One end of a microscope's focus shaft needs a bearing that also backs up the friction brake in its knob. The datum is the side face of an aluminium body with a 10 mm bore. The stainless shaft is 5.95 mm in diameter. Inside the body, its pinion's teeth end 18.5 mm in from the face. Outside, the knob's hub starts 13 mm from the face and has a recess 12.5 mm in diameter and 1.8 mm deep. In it lie a nylon washer, 12 mm across and 1.6 mm thick, and a wave washer that is 0.5 mm thick when squeezed and presses with about 30 N. The bearing has to hold that stack in, and shares a 25 N tooth load with another at the far end. It shows beside the knob. Sixty a year.

The outer length follows from the brake. The squeezed washers are 2.1 mm thick and the recess is 1.8 mm deep, so the sleeve ends 0.3 mm short of the hub, 12.7 mm from the body. Its collar is 14 mm across, so the whole 12 mm washer bears on it, and its shoulder on the body takes the 30 N.

The seat goes 10 mm into the body, 8.5 mm short of the pinion. It is 0.04 mm over the bore's size and held by that press alone, with a tapered lead to start it straight. The 6 mm bore closes a little when pressed in and still leaves the shaft free.

Pressure is tiny, 12.5/(6 × 22.7) = 0.1 MPa, so plain C360 brass on stainless is enough, without a separate bush. It is turned in one chucking, so seat and bore run true, and chromed because it is seen, but on the collar only: seat and bore are masked, since plating would tighten the press and cover the brass that the shaft runs on.

The part in FreeCAD (millimetres):

```python
"""Focus sleeve."""

import FreeCAD as App
import Part
from FreeCAD import Vector

BUSH_PRESS = 0.04  # on a turned bush or plug that only its fit holds
GAP = 0.3  # between the sleeve's outer end and the knob's hub
FOCUS_W = 47
FOCUS_SHAFT_D = 6
FOCUS_HUB_X = 36.5
SLEEVE_D, SLEEVE_L = 14, FOCUS_HUB_X - GAP - FOCUS_W / 2
SLEEVE_SEAT_D, SLEEVE_SEAT_L = 10, 10


def turned(*profile):
    """Revolves corners (r, z) about z."""
    points = [Vector(r, 0, z) for r, z in profile]
    face = Part.Face(Part.makePolygon(points + points[:1]))
    return face.revolve(Vector(0, 0, 0), Vector(0, 0, 1), 360)


d = SLEEVE_D
length = SLEEVE_L

r, seat_r = FOCUS_SHAFT_D / 2, (SLEEVE_SEAT_D + BUSH_PRESS) / 2
sleeve = turned(
    (r, -SLEEVE_SEAT_L), (seat_r - 0.3, -SLEEVE_SEAT_L), (seat_r, 0.7 - SLEEVE_SEAT_L), (seat_r, 0), (d / 2, 0), (d / 2, length - 0.4),
    (d / 2 - 0.4, length), (r, length)
)

result = sleeve
Part.show(result)
```
